Still cultures stand in dishes on a shelf above the shaken flasks of an incubator. x is from the chamber's middle, y from its back wall.

- Supports: four wire clips on uprights whose faces are at x ±250.5, at y 105 and 510. Near the upright each clip is a pair of level 2 mm wires, 6.4 mm across; beyond 6 mm from it they spread.
- Load: 10 kg, spread out. Dishes need a level surface.
- The machine shakes, and the shelf must not creep off its clips. It is to be lifted out by hand, without tools.
- Air duct: front at y 60. Door: inner face at y 589.
- Air: the fan moves it between top and bottom of the chamber, so it must pass the shelf.
- Up to 80 °C; spills are wiped with 70% ethanol.
- 400 a year.

A flat 1.5 mm sheet would be too limp. Even without holes, 10 kg across the 494 mm width would make it sag by 5 × 98 × 494³ / (384 × 193,000 × 138) = 5.8 mm. Flanges 16 mm high, folded down on all four sides, stiffen it and leave the top flat for dishes.

The side flanges also locate it. Each has two notches, 12 mm wide and 5 mm deep, that drop over the clips' wires with 2.8 mm to spare on either side. The shelf can't slide off, yet 5 mm of lift frees it. At 494 mm wide it has 3.5 mm to each upright.

For the air there are 225 holes of 12 mm, about a tenth of the surface. They are small enough for dishes to stand over them.

The material is stainless 304, passivated, for heat, spills and ethanol. The turret punch makes all the holes with one round tool and cuts the notches before folding.

CAD program (CadQuery, mm):

```python
"""Shelf, drawn upside down about its middle: the top lies on z = 0, the flanges point up and +y runs toward the back wall.

PILASTER_Y and SHELF_Y count from 40 mm behind the chamber's back wall.
"""

import cadquery as cq

T = 1.5
PILASTER_Y = (145, 550)
SHELF, SHELF_Y, SHELF_HOLE, SHELF_PITCH, SHELF_COUNT = (494, 490, 16), 360, 12, 30, 15
SHELF_NOTCH = (12, 5)  # four notches drop over the clips: the shelf can't slide, and is lifted out


def bent(length, width, height, t):
    """A sheet bent up at both ends of its length. The inside radius is t."""
    outer = (
        cq.Workplane("XY")
        .box(length, width, height, centered=(True, True, False))
        .faces("<Z").edges("|Y").fillet(2 * t)
    )
    inner = (
        cq.Workplane("XY", origin=(0, 0, t))
        .box(length - 2 * t, width, height, centered=(True, True, False))
        .faces("<Z").edges("|Y").fillet(t)
    )
    return outer.cut(inner)


def tray(length, width, height, t):
    """A pan that stands on z = 0."""
    ends = bent(length, width - 4 * t, height, t)
    sides = bent(width, length - 4 * t, height, t).rotate((0, 0, 0), (0, 0, 1), 90)
    return ends.union(sides)


holes = (
    cq.Workplane("XY")
    .rarray(SHELF_PITCH, SHELF_PITCH, SHELF_COUNT, SHELF_COUNT)
    .circle(SHELF_HOLE / 2)
    .extrude(2 * T, both=True)
)
notches = (
    cq.Workplane("XY", origin=(0, 0, SHELF[2] - SHELF_NOTCH[1]))
    .pushPoints([(0, SHELF_Y - y) for y in PILASTER_Y])
    .box(SHELF[0], *SHELF_NOTCH, centered=(True, True, False))
)

result = tray(*SHELF, T).cut(holes).cut(notches)
```
